Seal between a drawn stainless tank and its flat steel cover.

- Tank rim: 186 x 320 mm outside, corners 30. The inside is 146 x 280 mm with corners of 35, and the edge is rounded, so the flat begins 5 mm outside it.
- Cover: 2 mm sheet, same outline.
- Eight M4 screws at (±73, ±140), (±86, 0) and (0, ±153) from the middle, each through a steel spacer 7 mm wide and 2 mm high that sets the gap.
- Pressure: if the tank is overfilled, some 50 mm of liquid stands over the joint, or 0.5 kPa.
- Liquid: water, glycol or ethanol mixtures, −20 to 80 °C.
- Must seal again after the cover has been off.
- Quantity: 2,500 a year.

With only 0.5 kPa to hold and thin sheet on both sides, the seal has to be soft: a hard one would bow the cover between the screws. Closed-cell EPDM sponge bears water, glycol and ethanol and springs back when the cover comes off.

It is 3 mm thick. The spacers stop the cover at 2 mm, so the sponge is always squeezed by a third, however hard the screws are pulled.

A steel-rule die cuts it flat in one stroke. The outside follows the rim. The inside is 156 x 290 mm with corners of 40, which is where the rim's flat begins, so no lip hangs over the rounded edge. The screw holes are 7.5 mm and drop over the spacers. At the middle of each side they leave 3.25 mm of sponge outside and 4.25 mm inside, enough to cut and handle.

The part in OpenSCAD (millimetres):

```openscad
// Gasket.

$fn = 96;

TANK_W = 146;
TANK_L = 280;
TANK_R = 35;
FLANGE = [186, 320];
FLANGE_R = 30;
GASKET_T = 3;
SPACER = [7, 4.3, 2];  // spacers stop the sponge gasket at two thirds of its thickness
POSTS = [for (x = [-73, 73], y = [-140, 140]) [x, y]];  // from the tank's middle
RIM_BOLTS = [[-86, 0], [86, 0], [0, -153], [0, 153]];
COVER_SCREWS = concat(POSTS, RIM_BOLTS);

module rounded_rectangle(size, r) {
    offset(r = r)
        square([size[0] - 2 * r, size[1] - 2 * r], center = true);
}

// Cutters for holes at these places.
module holes(places, d, depth = 6) {
    for (place = places)
        translate(place)
            cylinder(d = d, h = 2 * depth, center = true);
}

module gasket() {
    difference() {
        linear_extrude(GASKET_T)
            difference() {
                rounded_rectangle(FLANGE, FLANGE_R);
                rounded_rectangle([TANK_W + 10, TANK_L + 10], TANK_R + 5);
            }
        holes(COVER_SCREWS, SPACER[0] + 0.5);
    }
}

gasket();
```
